A strap over the robot's control box carries the hose mast. It needs a footing on each inner track plate, 400 pieces a year in all.

Datum: the plate's upright face, midway between its two 6.6 mm holes, which are 64 mm apart on a level line. Screws come through them from the far side. The strap's toe, 6 mm thick and 56 mm wide, lies level, 8 mm above that line. It has two 6.6 mm holes, 34 mm apart and 15 mm out from the plate, and its underside is flat as far as 25 mm out.

Someone pulling on the hose tilts the strap along the plate with up to 44 N m. The strap is taken off whenever the box is opened, and water runs over everything.

The piece turns two level screws into two upright ones, so a plain block does it. I saw it from 25 x 16 mm flat bar, 80 mm long, in 6061-T6, and drill and tap it in a jig. The 25 mm depth supports the whole flat part of the toe. With a height of 16 mm the level screws sit in the middle.

The 44 N m pull on one toe screw with 44 / 0.034 = 1,290 N, or about 64 MPa in an M6. The upright threads go right through, so water drains and a longer screw does no harm. The strap's screws can engage 10 mm, which suits an aluminium thread that is used again and again.

Toward the plate the same moment is 44 / 0.064 = 690 N on each screw. Those M6 threads are 14 mm deep, and stand 15 mm to the side of the upright ones, so the holes don't meet.

The part in build123d (millimetres):

```python
"""Strap foot.

x runs along the plate from midway between its holes, y out from its face, z up from the block's underside: the line through the plate's holes is at z = 8.
INNER_Z (the plate's face) and TOE_SCREW_Y are measured from the robot's middle.
"""

import math
from build123d import *

PITCH = {3: 0.5, 4: 0.7, 5: 0.8, 6: 1, 8: 1.25}
INNER_Z = 211
FOOT_L, FOOT_W, FOOT_T, FOOT_SCREW_X, TOE_SCREW_X, TOE_SCREW_Y = 80, 25, 16, 32, 17, 196  # the strap stands on the inner track plates
Y = Vector(0, 1, 0)
Z = Vector(0, 0, 1)


def drilled(at, along, d, depth, **more):
    return {"at": list(at), "along": list(along), "d": d, "depth": depth, **more}


def tapped(at, along, m, depth, through=False):
    pitch = PITCH[m]
    return drilled(at, along, round(m - pitch + 0.04, 1), depth + 3 * pitch, tap=m, tap_depth=depth + 2 * pitch * through)


def cut_holes(holes):
    """Cuts drilled, tapped, reamed and countersunk holes into the part being built."""
    for hole in holes:
        r, deep, wide = hole["d"] / 2, hole["depth"], hole.get("tap", hole.get("ream", hole["d"])) / 2
        full, mouth = hole.get("tap_depth", deep), hole.get("countersink", 0) / 2
        wall = [(mouth, 0), (wide, mouth - wide)] if mouth else [(wide, 0)]
        wall += [(wide, full), (r, full), (r, deep)] if full < deep else [(wide, deep)]
        outline = Wire.make_polygon([(x, 0, z) for x, z in [(0, 0), *wall, (0, deep + r / math.tan(math.radians(59)))]])
        add(Plane(hole["at"], z_dir=hole["along"]) * Solid.revolve(Face(outline), 360, Axis.Z), mode=Mode.SUBTRACT)


def threaded(points, m, t):
    return [tapped((x, y, t), -Z, m, t, True) for x, y in points]


FOOT_SCREWS = [(side * FOOT_SCREW_X, 0) for side in (-1, 1)]
FOOT_HOLES = [*threaded([(side * TOE_SCREW_X, INNER_Z - TOE_SCREW_Y) for side in (-1, 1)], 6, FOOT_T), *[tapped((x, 0, FOOT_T / 2), Y, 6, 14) for x, _ in FOOT_SCREWS]]

with BuildPart() as foot:
    Box(FOOT_L, FOOT_W, FOOT_T, align=(Align.CENTER, Align.MIN, Align.MIN))
    cut_holes(FOOT_HOLES)

result = foot.part
```
